The lance of a firefighting drone ends in a spray nozzle, which is this part. Datum: the lance's 20 mm shoulder. Beyond it the tip is 14 mm in diameter and 22 mm long, threaded M14 x 1.5, with a 9 mm bore. A camera bracket's eye, 8 mm thick and 25 mm wide, slips over the tip first, and the nozzle has to hold it against the shoulder.

Dry powder in nitrogen arrives at up to 15 bar, through check valves and bores of 3.5 mm and more. Powder cakes when damp, so the crew must be able to take the nozzle off by hand and clean it. Sixty a year.

Everything here but one groove is round, so I turn it from 6061-T6 bar.

The flat rear face is 24 mm across inside its chamfer, nearly as wide as the camera's eye, and clamps it to the shoulder. Past the eye the tip has 14 mm left. The thread takes all of that, and the bore runs 3 mm on before it narrows, so the nozzle tightens on the eye and never on the tip's end.

The orifice is 5 mm, wider than the 3.5 mm upstream, so a lump that gets this far should also get out. It is only 4 mm long, easy to clear with a wire.

For the hand there is a 14.5 mm straight length at the full 25 mm; then the outside tapers to an 11 mm face. The straight length gets a 1 mm diamond knurl, because a dusty glove would slip on a smooth one. If the orifice blocks, 15 bar on the 14 mm thread pushes with 230 N, little for 14 mm of thread.

But the check valves keep that pressure in after the bottles are shut, and with a plain thread whoever unscrews a blocked nozzle could have it shot off the last turn. So a groove runs along the thread, plunged from the rear face with a 3 mm end mill, 9 mm deep and centred on the 14 mm circle. It opens after about three turns and blows off at the rear face, while some 9 mm of thread still hold. When the nozzle is tight, the thread beyond the groove, with sealant, keeps the powder in. The sealant goes on the tip's first three turns only, or it would fill the groove.

The part in CadQuery (millimetres):

```python
"""Nozzle head. z = 0 is its rear face, 8 mm beyond the lance's shoulder; +z points the way it sprays."""

import cadquery as cq

TIP_D = 14
TIP_PITCH = 1.5
TIP_THREAD = 14
NOZZLE_D = 25
NOZZLE_GRIP = 15  # diamond knurl, 1 mm pitch, from the chamfer to here; undrawn
NOZZLE_L = 24
ORIFICE = 5
GROOVE_D = 3  # the end mill
GROOVE_L = 9


def nozzle_section():
    r, deep = NOZZLE_D / 2, TIP_THREAD + 3
    return [(TIP_D / 2, 0), (r - 0.5, 0), (r, 0.5), (r, NOZZLE_GRIP), (ORIFICE / 2 + 3, NOZZLE_L), (ORIFICE / 2, NOZZLE_L), (ORIFICE / 2, deep + 3), (TIP_D / 2 - TIP_PITCH / 2, deep + 3),
            (TIP_D / 2 - TIP_PITCH / 2, deep), (TIP_D / 2, deep)]


points = nozzle_section()

body = cq.Workplane("XZ").polyline(points).close().revolve(360, (0, 0, 0), (0, 1, 0))

# vents a blocked nozzle before its thread lets go
groove = cq.Workplane("XY").center(0, TIP_D / 2).circle(GROOVE_D / 2).extrude(GROOVE_L)

result = body.cut(groove)
```
